Design the closure for an 18 mm hole at the top of a pressure gauge's case. The wall there is 0.8 mm steel, curved to 75 mm outside radius.

Its three duties:
- Shut, it keeps out hose water (IP65) and holds against the 14 kPa that a warm sealed case builds up.
- If the gauge's pressure part bursts, it must leave the hole before the case reaches 65 kPa, where the window is still safe.
- After mounting, the fitter must be able to open a small permanent vent in it with a knife.

It may stand up to 5.5 mm above the wall, where the gauge's bezel ends, and cover 13 mm round the hole's centre. It is pushed in from outside by hand. Ambient is -40 to +60 °C. Yearly need: 20,000.

The plug must hold lightly and let go reliably, so it is one soft moulding that snaps in, of cold-resistant NBR, 50 Shore A. Common NBR turns stiff well above -40 °C and might not let go. A screwed or clamped cover would not release.

The neck is 18.6 mm in the 18 mm hole, for a tight seal. A square-backed barb of 19.2 mm holds it from inside. Over the hole's width the curved wall takes up about 1.35 mm of depth, so the barb sits 1.4 mm under the head. Below it the plug tapers to 17.4 mm to lead in.

The inside is hollow, with a 1.5 mm wall at the neck, so that the barb can fold inward. I estimate release near 50 kPa, with wide scatter; it needs testing, at -40 °C too.

The head is 22 mm across. On it stands a stepped nipple with a blind 1.3 mm bore. Cutting at the step opens the bore. The nipple's top is 4.8 mm above the wall. The compression mould parts under the head.

CAD program (CadQuery, mm):

```python
"""Fill plug."""

import cadquery as cq

FILL_D = 18
PLUG_D, PLUG_H, PLUG_L, PLUG_WALL, PLUG_ROOF = 22, 2, 4, 1.5, 1.2
PLUG_GRIP, PLUG_GROOVE, PLUG_BARB = 0.3, 1.4, 0.3
NIPPLE, VENT_D, VENT_END = [(4, 1.2), (3, 1.6)], 1.3, 1  # foot and tip; the tip is cut off after mounting, to vent the case


def height(steps):
    return sum(length for _, length in steps)


def stepped(steps, z=0):
    """A round piece of (diameter, length) steps from z upward."""
    outline = [(0, z)]
    for d, length in steps:
        outline += [(d / 2, z), (d / 2, z + length)]
        z += length
    outline.append((0, z))
    return cq.Workplane("XZ").polyline(outline).close().revolve(360, (0, 0, 0), (0, 1, 0))


neck = FILL_D / 2 + PLUG_GRIP
hollow = [(2 * (neck - PLUG_WALL), PLUG_L + PLUG_H - PLUG_ROOF), (VENT_D, PLUG_ROOF + height(NIPPLE) - VENT_END)]
plug = (  # a soft cap, hollow toward the case, that blows out if the tube bursts
    cq.Workplane("XZ")
    .moveTo(0, -PLUG_L)
    .lineTo(neck - 2 * PLUG_GRIP, -PLUG_L)
    .lineTo(neck + PLUG_BARB, -PLUG_GROOVE)
    .lineTo(neck, -PLUG_GROOVE)
    .lineTo(neck, 0)
    .lineTo(PLUG_D / 2, 0)
    .lineTo(PLUG_D / 2, PLUG_H / 2)
    .tangentArcPoint((PLUG_D / 2 - PLUG_H / 2, PLUG_H), relative=False)
    .lineTo(0, PLUG_H)
    .close()
    .revolve(360, (0, 0, 0), (0, 1, 0))
    .union(stepped(NIPPLE, PLUG_H))
    .cut(stepped(hollow, -PLUG_L))
)

result = plug
```
